A robot's cable loom, 28 mm across, rises through a fixed steel tube and twists up to 170 degrees each way. This part lines each mouth of the tube so that the loom never rubs on a steel rim, and 600 are needed a year. The tube's bore is 52 mm, chamfered to 55 mm at the upper mouth and 56 mm at the lower, and its upper end face is 57 mm across. Measured from its end face, a groove 53.2 mm across runs from 21.8 to 26.2 mm deep. The upper mouth lies in a turning hole of 64 mm, which nothing may touch. A 30 mm plug must pass when the tube is empty. The air is between 0 and 45 °C, and the part must stay put when cold.

The loom slides as it twists, so I want a slippery material that needs no grease: acetal, turned from tube. A plain press fit would work loose. From 20 down to 0 °C acetal shrinks about 0.1 mm more than steel over 52 mm.

The tube's groove gives a positive hold. Six slots, 4 mm wide and 18 long, cut on the mill, leave six fingers about 2 mm thick. Their barbs stand 0.4 mm over the tube's bore and spring into the groove. Behind the barbs the body is 51.9 mm, an easy fit. A 58 mm flange stops it on the tube's end and clears the turning hole by 3 mm all round.

The bore is 40 mm, so the 30 mm plug passes, and it flares to 48 at the mouth. Inside the fingers it opens to 48 mm, to keep the loom off the edges of their slots. A push from within would only drive the barbs deeper into the groove.

CAD program (build123d, mm):

```python
"""J1 cable guide."""

from build123d import *

X = Vector(1, 0, 0)
Z = Vector(0, 0, 1)
LEAD_IN = 0.8  # chamfer on the flange's outer edge


def level(z, x=0, y=0):
    return Plane((x, y, z), X, Z)


TUBE_D = 60
TUBE_BORE = 52
C = LEAD_IN
GUIDE_L = 26
GUIDE_FLANGE_T = 5
GUIDE_PLAY = 0.1
J1_GUIDE_BORE = 40
FINGERS, FINGER_L, FINGER_T, FINGER_SLOT = 6, 18, 2, 4
BARB = 0.4
BARB_L = 4
BARB_LEAD = 3


def guide_section(tube_bore, flange, bore):
    hollow, crest = tube_bore - 2 * FINGER_T, tube_bore + 2 * BARB
    return [(hollow, -GUIDE_L), (tube_bore - 2 * BARB, -GUIDE_L), (crest, BARB_LEAD - GUIDE_L), (crest, 0), (flange, 0), (flange, GUIDE_FLANGE_T, C),
            (bore + 8, GUIDE_FLANGE_T), (bore + 3, GUIDE_FLANGE_T - 2.5), (bore, GUIDE_FLANGE_T - 8), (bore, FINGER_L - GUIDE_L, 1), (hollow, FINGER_L - GUIDE_L)]


def guide_neck(tube_bore):
    """Between barb and flange: diameter and ends."""
    return tube_bore - GUIDE_PLAY, BARB_L - GUIDE_L, 0


J1_GUIDE = guide_section(TUBE_BORE, TUBE_D - 2, J1_GUIDE_BORE)


def section(points):
    """A half section (r, z), ready to revolve about z."""
    with BuildSketch(Plane.XZ) as sketch:
        Polygon(*points, align=None)
    return sketch.sketch


def spun(points):
    with BuildPart() as body:
        revolve(section(points), Axis.Z)
    return body.part


def chamfered(profile):
    """A turned section as (r, z), with its chamfers cut."""
    points, out = [Vector(p[0] / 2, p[1]) for p in profile], []
    for k, corner in enumerate(points):
        if len(profile[k]) > 2:
            out += [corner + (other - corner).normalized() * profile[k][2] for other in (points[k - 1], points[(k + 1) % len(points)])]
        else:
            out.append(corner)
    return [(p.X, p.Y) for p in out]


def sleeve(inner, outer, z0, z1):
    return spun([(inner / 2, z0), (outer / 2, z0), (outer / 2, z1), (inner / 2, z1)])


profile = J1_GUIDE
tube_bore = TUBE_BORE

d, *ends = guide_neck(tube_bore)
with BuildPart() as piece:
    revolve(section(chamfered(profile)), Axis.Z)
    add(sleeve(d, tube_bore + 2 * BARB + 1, *ends), mode=Mode.SUBTRACT)
    with BuildSketch(level(-GUIDE_L)):
        with PolarLocations(tube_bore / 2, FINGERS):
            Rectangle(4 * FINGER_T, FINGER_SLOT)
    extrude(amount=FINGER_L, mode=Mode.SUBTRACT)

result = piece.part
```
